The packing head's lower deck hangs on square posts, each held up under a beam by a single screw through its middle. One screw lets a post swing along the beam and turn. I want a small piece on the outer face that stops both.

Beam and post are both 30 mm wide there, and their faces are flush. Measured from the joint between them, the beam's slot, with an M6 nut in it, is centred 15 mm up. The post has an M6 thread 29 mm down, on its centreline. Above the joint, other brackets stand 30 mm to the left and right of that centreline.

When the head brakes, a post sees about 100 N sideways at its foot, 130 mm below the joint. There are eight posts on a robot, so 2,400 pieces a year.

The sideways load turns the joint with 100 × 0.13 = 13 N m. To swing, the post must tip on the edge of its top end, 15 mm from the centreline, and that pulls its M6 screw away from the one in the beam. A plate between the two screws ties them together. Even with no help from the screw through the post's middle, each takes 13 / 0.015 = 867 N. An M6 drawn to 10 N m clamps with about 8.3 kN, and at a friction of 0.15 that holds 1,250 N. So a thin flat plate across the joint is enough, and no bend is needed.

I cut it by laser from 3 mm aluminium 6061-T6, then tumble and coat it. It is a disc of 60 mm, with 6.6 mm holes 22 mm above and below its centre. That leaves 4.7 mm of metal outside each hole.

The disc's centre falls 7 mm below the joint. At the joint's height it is therefore 58.3 mm wide and passes the brackets by 0.8 mm a side. It has no corners to catch a hose and fits either way up. The middle has a 24 mm hole.

The part in FreeCAD (millimetres):

```python
"""Post strap."""

from math import cos, radians, sin
import FreeCAD as App
import Part
from FreeCAD import Vector


def polar(r, angle, centre=(0, 0)):
    return centre[0] + r * cos(radians(angle)), centre[1] + r * sin(radians(angle))


def circle(d, count, start=0, centre=(0, 0)):
    return [polar(d / 2, start + 360 * k / count, centre) for k in range(count)]


STRAP, STRAP_HOLES = (60, 24, 3), 44  # a round plate over each joint of post and beam: outside, bore, thickness

outside, bore, t = STRAP
plate = Part.makeCylinder(outside / 2, t)
holes = [Part.makeCylinder(bore / 2, t)]
for x, y in circle(STRAP_HOLES, 2, 90):
    holes.append(Part.makeCylinder(3.3, t, Vector(x, y, 0)))

result = plate.cut(holes)
Part.show(result)
```
